Close the back of a cold chamber with a sheet that lets a moving arm, refrigerant pipes and meltwater through. The chamber runs at −40 °C, is wiped with ethanol, and has foam behind it.

Give positions from the centre line, left as seen from the front, and up from the chamber's floor. Floor and side walls are 1 mm stainless steel, 460 mm apart inside, and end against this sheet. The top is at 303 mm.

The arm is a 33 mm round sleeve on the centre line. It moves 30 mm up and down from 120 mm height and must never touch. A felt ring round its opening seals it.

The rest (left / up):
- 8 mm pipes at 165/58, 205/58, 205/255 and 185/285
- a 6 mm probe at 185/72
- a 14 mm cable bung at 105/120
- a 9.52 mm meltwater pipe, 8.1 mm bore, 138 mm left; it empties a gutter whose floor there is 236.7 mm up

One per machine, 200 a year.

The sheet is welded to stainless walls and sees meltwater and ethanol, so it is stainless steel 304 too, 1 mm thick. It stays flat and is only laser cut; the foam supports it.

It measures 462 × 304 mm. That covers the 1 mm edges of both side walls and the floor, so the weld runs along open outside corners before foaming.

The arm's slot is 37 mm wide and 97 mm high. The 33 mm sleeve needs 33 + 60 = 93 mm of height, which leaves 2 mm clear all round. A larger slot would only let in more warmth and need a longer felt ring.

The meltwater hole is 9.7 mm, centred 240.5 mm up. The bottom of the pipe's bore is then at 240.5 − 4.05 = 236.4 mm, just below the gutter's floor, so hardly any water is left standing to freeze.

The four refrigerant pipes get 8.5 mm holes, the probe 6.2 mm and the cable bung 14 mm.

CAD program (FreeCAD, mm):

```python
"""Liner back.

Seen from the front, x runs to the right, so left is minus; z runs up from the chamber's floor.
The sheet's chamber side lies at y = 250. Heights such as SHELF_Z count from the ground, and ROOM_Z is the chamber's floor.
"""

from math import cos, radians, tan
import FreeCAD as App
import Part
from FreeCAD import Vector

Y, Z = Vector(0, 1, 0), Vector(0, 0, 1)

SLOPE, SEAM_Z = 5, 1005
RIM_Z = 36
ROOM_X = 230
ROOM_Y = 250
ROOM_Z = 760
LINER = 1
SHELF_X = -185
SHELF_Z = 814
COLD_Y = 46
SHELF_PROBE = (SHELF_X, ROOM_Y - 24, SHELF_Z + 18)
HEAD_PORT = (-105, ROOM_Y, 880)
OUTLET = (-138, ROOM_Y, 1000.5)
COIL_D = 8
STUB_Y = 360
EVAP_Y = 228
EVAP_Z = (1015, 1045)
FEED_X, LINK_X, COIL_Y, COIL_Z = SHELF_X + 20, SHELF_X - 20, COLD_Y - 16, SHELF_Z + COIL_D / 2  # this pipe goes in through the sheet and comes back out
SHELF_COIL = [(FEED_X, STUB_Y, COIL_Z), (FEED_X, COIL_Y, COIL_Z), (LINK_X, COIL_Y, COIL_Z), (LINK_X, STUB_Y, COIL_Z)]
EVAPORATOR, RETURN_PASS = ([(x, STUB_Y, z), (x, EVAP_Y, z), (far, EVAP_Y, z), (far, EVAP_Y, 960)]  # these two pipes pass the sheet once each
                           for x, far, z in zip((LINK_X, SHELF_X), (205, 220), EVAP_Z))
CRANK_Z = 775
THROW = 30
LINK_L = 105
MID_Z = CRANK_Z + LINK_L
NOSE_D = 33


def seam_z(y, above=0):
    return SEAM_Z + y * tan(radians(SLOPE)) + above / cos(radians(SLOPE))


def rods(d, length, points, way=Z):
    return [Part.makeCylinder(d / 2, length, p, way) for p in points]


ROOM_H = seam_z(ROOM_Y, RIM_Z) - ROOM_Z


def in_room(*points):
    return [Vector(*p) - Z * ROOM_Z for p in points]


def stroke_slot(length, centre):
    """An upright slot, extruded along Y."""
    r = (NOSE_D + 4) / 2

    def point(x, z):
        return centre + Vector(x, 0, z)

    outline = Part.Wire([
        Part.LineSegment(point(r, -THROW), point(r, THROW)).toShape(),
        Part.Arc(point(r, THROW), point(0, THROW + r), point(-r, THROW)).toShape(),
        Part.LineSegment(point(-r, THROW), point(-r, -THROW)).toShape(),
        Part.Arc(point(-r, -THROW), point(0, -THROW - r), point(r, -THROW)).toShape(),
    ])
    return Part.Face(outline).extrude(Y * length)


def rear_ports(depth, cable, tube, outlet):
    ports = [stroke_slot(depth, Vector(0, ROOM_Y, MID_Z - ROOM_Z))]
    ports += rods(tube, depth, in_room(*[(x, ROOM_Y, z) for x, _, z in (SHELF_COIL[0], SHELF_COIL[-1], EVAPORATOR[0], RETURN_PASS[0])]), Y)
    ports += rods(6.2, depth, in_room((SHELF_X, ROOM_Y, SHELF_PROBE[2])), Y)
    ports += rods(cable, depth, in_room(HEAD_PORT), Y)
    ports += rods(outlet, depth, in_room(OUTLET), Y)
    return ports


back = Part.makeBox(2 * (ROOM_X + LINER), LINER, ROOM_H + LINER, Vector(-ROOM_X - LINER, ROOM_Y, -LINER))

result = back.cut(rear_ports(LINER, 14, COIL_D + 0.5, 9.7))
Part.show(result)
```
